- Keeps a lithium pouch cell from rattling in its hard case when a toy quadcopter crashes, and gives way as the cell swells.
- Datum: the middle of the cell's top face.
- Cell: 15 × 38 mm in plan. Its long edges are rounded at 1.5 mm, so the flat part is 12 mm wide.
- Case lid above: 0.70 to 0.75 mm over the cell. On one side it slopes down from x = 6.3 mm.
- Swelling: up to 8 % of the cell's 8.5 mm thickness.
- It goes on the cell before the case is shut.
- One per battery: 200,000 a year, and more for spares.

The pad must push lightly now and still yield later, which a soft foam does and a moulded rib would not. It is die-cut from 1.0 mm sheet.

In a gap of 0.70 to 0.75 mm it is squeezed by 25 to 30 %, so the cell is held at either end of that play. A swelling of 8 %, or 0.7 mm, would fill the gap, so by then the foam is pressed nearly solid and pushes hard on pouch and lid. Soft foam yields down to about 0.3 of its thickness, here 0.3 mm, so the pad gives way for only some 0.4 mm of swelling, or 5 %, and misses the 8 %. A thinner sheet doesn't cure that: even a 0.75 mm pad, which would barely touch the lid, would give way for only some 0.5 mm, or 6 %.

No pad meets the 8 % over this cell, so the lead engineer must choose before the battery is made. I propose a cell 8.0 mm thick in the same case, which costs about 6 % of its charge, together with a pad of 1.5 mm sheet. In the gap of 1.20 to 1.25 mm that pad would be squeezed by 17 to 20 %, and a swelling of 8 %, there 0.64 mm, would still leave it at least 0.56 mm, or 37 % of its thickness. The thicker pad must not come without the thinner cell: over the 8.5 mm one it would be squeezed by half from the start, and give way for only some 3 %.

It measures 10 × 24 mm. That keeps it on the flat of the pouch and clear of the sloping side of the lid, and spreads the push over about two fifths of the cell's face. Glue on the cell's side holds it while the lid goes on.

The model, in OpenSCAD:

```openscad
// Cell pad. Foam, 0.25 to 0.3 thicker than the gap between cell and lid: it keeps the cell still, and gives way when the cell starts to swell.

$fn = 96;

PAD_R = 0.8;
CELL_PAD = [10.0, 24.0, 1.0];

module foam_pad(width, length, thickness) {
    linear_extrude(height = thickness)
        offset(r = PAD_R)
            square([width - 2 * PAD_R, length - 2 * PAD_R], center = true);
}

foam_pad(CELL_PAD[0], CELL_PAD[1], CELL_PAD[2]);
```
